A camera on a delivery cart has to look over the goods. Your part is the vertical support that lifts it and hides its lead.

Measure from the top of the foot plate on which it stands; the plate has a 23 mm hole for the lead. Three horizontal rack bars, each 30 mm high, touch it from behind and are welded to it, centred at 54, 389 and 689 mm. A round arm, 16 mm across, leaves it forward at 990 mm and carries the camera. The arm's end may reach 3.5 mm into the bore.

The lead is let down from the open top with a 12 mm plug on its end, and a push-in cap closes the top afterwards. Someone may knock the arm with 100 N sideways. It is wiped with disinfectant. We build 20 a year.

A round tube does both jobs: it holds the arm and is the lead's duct. I take 25.4 x 1.2 mm stainless 304. Its 23 mm bore matches the foot's hole, and beside the arm's end 19.5 mm remain for the 12 mm plug.

The rack bars hold it up to 704 mm, so only the last 286 mm to the arm stand free. A 100 N knock there gives 28.6 N m. With a section modulus of 527 mm³ that is 54 MPa, about a quarter of yield.

The tube is sawn square to 1,006.8 mm, which leaves 16.8 mm above the arm's axis for the weld and the cap. One 16.2 mm hole at 990 mm goes through the front wall only. The rear wall stays whole, so no second opening has to be sealed.

The part in OpenSCAD (millimetres):

```openscad
// Mast.

$fn = 96;

eps = 0.01;

SKIN = 1.2;
MAST_D = 25.4;
MAST_WALL = 1.2;
MAST_HEIGHT = 1010;
FOOT_THICK = 2;
MAST_LENGTH = MAST_HEIGHT - FOOT_THICK - SKIN;
ARM_UP = 992;
ARM_HOLE = 16.2;


module ring(outside, bore, length) {
    difference() {
        cylinder(d = outside, h = length);
        translate([0, 0, -eps])
            cylinder(d = bore, h = length + 2 * eps);
    }
}


module mast() {
    difference() {
        ring(MAST_D, MAST_D - 2 * MAST_WALL, MAST_LENGTH);
        translate([0, 0, ARM_UP - FOOT_THICK])
            rotate([0, 90, 0])
                cylinder(d = ARM_HOLE, h = MAST_D);
    }
}

mast();
```
